Design the front long member of the base frame under a cleanroom cabinet for bottling isopropanol, 1800 mm wide over its 10 mm side walls, which close on both ends of the member; 20 are needed a year. With x from its middle, five 50 x 50 mm cross members meet its rear face at -865, -430, 30, 495 and 865, the foot plates' upper faces lie 50 mm under the cabinet's floor, and at -865 and 865 a 24.8 mm threaded boss rises 16 mm into it, with the foot's M16 stem reaching 25 mm. Two M6 screws on its centre line at x = 580 and 780 hold down the plastic floor, rinsing water and solvent may wet it, and it carries half of a cabinet of up to 500 kg, 2450 N spread between the two feet.

This is a beam on two feet 1730 mm apart, which must also take the feet's stems and the floor's screws. I saw it from 50 x 50 x 3 mm tube in stainless 304, which welds to the cross members and stands water and isopropanol. It is passivated after welding.

The spread load bends its middle with 2450 N x 1.73 m / 8 = 530 N m. With a section modulus of about 8000 mm³ that gives 66 MPa, against a yield of about 200 MPa.

The length is 1780 mm, the cabinet's width less two walls. The 25 mm holes for the bosses go through the lower wall only, and the hollow tube gives the stems their room. They lie over the feet, where the bending is least.

The floor's M6 threads are cut in the 3 mm upper wall, because no nut can be held inside. Three turns are enough to hold a floor down.

CAD program (build123d, mm):

```python
"""Front rail."""

from build123d import *

UP = (0, 0, 1)
DOWN = (0, 0, -1)
LOW = (Align.CENTER, Align.CENTER, Align.MIN)
CUT = Mode.SUBTRACT
SIDES = (-1, 1)
WIDTH = 1800
WALL = 10
TUBE = 50
TUBE_WALL = 3
TUBE_R = 4
FOOT_INSET = 35
BOSS_D = 25
FLOOR_SCREWS_X = (1480, 1680)


def facing(point, way, across=None):
    """A place whose z points along way, and whose x along across."""
    return Plane(point, x_dir=across, z_dir=way).location


def pair(pitch, at=(0, 0)):
    return [(at[0] + s * pitch / 2, at[1]) for s in SIDES]


def boss(points, way, d, length, mode=Mode.ADD):
    with Locations(*[facing(point, way) for point in points]):
        Cylinder(d / 2, length, align=LOW, mode=mode)


def drill(points, way, d, depth):
    boss(points, way, d, depth, CUT)


def level(points, z):
    return [(x, y, z) for x, y in points]


def frame_tube(plane, length, wall=TUBE_WALL):
    with BuildSketch(plane) as section:
        RectangleRounded(TUBE, TUBE, TUBE_R)
        RectangleRounded(TUBE - 2 * wall, TUBE - 2 * wall, TUBE_R - wall, mode=CUT)
    extrude(section.sketch, length / 2, both=True)


with BuildPart() as rail:
    frame_tube(Plane.YZ, WIDTH - 2 * WALL)
    drill(level(pair(WIDTH - 2 * FOOT_INSET), -TUBE / 2), UP, BOSS_D, TUBE_WALL)
    drill([(x - WIDTH / 2, 0, TUBE / 2) for x in FLOOR_SCREWS_X], DOWN, 6, TUBE_WALL)

result = rail.part
```
